If the pan drive loses its place, something solid has to stop the head before its cables twist too far. The head must reach 170° each way and be stopped within another 5°.

Depths are below the underside of a 4 mm deck, radii from the pan axis. A finger on the turning spindle, 6 mm wide and reaching to radius 51, passes at a depth of 23 to 27. The deck has a 6.6 mm hole at radius 46, exactly opposite the finger's middle position. A belt pulley with radius 33.6 turns at a depth of 6 to 15. Nothing else is near, out to radius 65 and down to 35.

The drive can push with 1.8 N m, which is 39 N here. Allow three times that for the blow, 120 N from either side. Dry place, 100 a year.

The angle sets the thickness where the finger strikes. With a pin 6 mm across, the two centres are 6 mm apart at contact, and at radius 46 that is 7.5°. The head stops at 172.5°, in the middle of the band allowed.

Above the finger the post is 16 mm thick. That gives a broad face against the deck to resist tipping, room for an M6 thread 10 deep, and still 4.4 mm to the pulley. It steps down at a depth of 21, 2 mm above the finger, and the pin ends at 28, 1 mm below it.

The blow lands 4 mm under the step, so 120 N bends the pin to about 23 MPa. All of it is round, which makes it a lathe part. Stainless 303 cuts freely and needs no plating.

CAD program (FreeCAD, mm):

```python
"""Pan stop post. The origin is on the post's own axis, 46 from the pan axis, at the deck's underside; z points up, so depths are negative."""

import FreeCAD as App
import Part
from FreeCAD import Vector


def post(d, z0, z1):
    """Round boss along z."""
    return Part.makeCylinder(d / 2, z1 - z0, Vector(0, 0, z0))


def chamfered_post(d, z0, z1, c):
    """Round boss along z with its lower rim chamfered."""
    s = post(d, z0, z1)
    rim = [e for e in s.Edges if abs(e.BoundBox.ZMax - z0) < 0.01]
    return s.makeChamfer(c, rim)


STOP_THREAD = 10

p = chamfered_post(16, -21, 0, 0.5).fuse(chamfered_post(6, -28, -21, 0.5)).removeSplitter()
p = p.cut(post(6, -STOP_THREAD, 0))
p = p.cut(post(5, -STOP_THREAD - 2, 0))

result = p.removeSplitter()
Part.show(result)
```
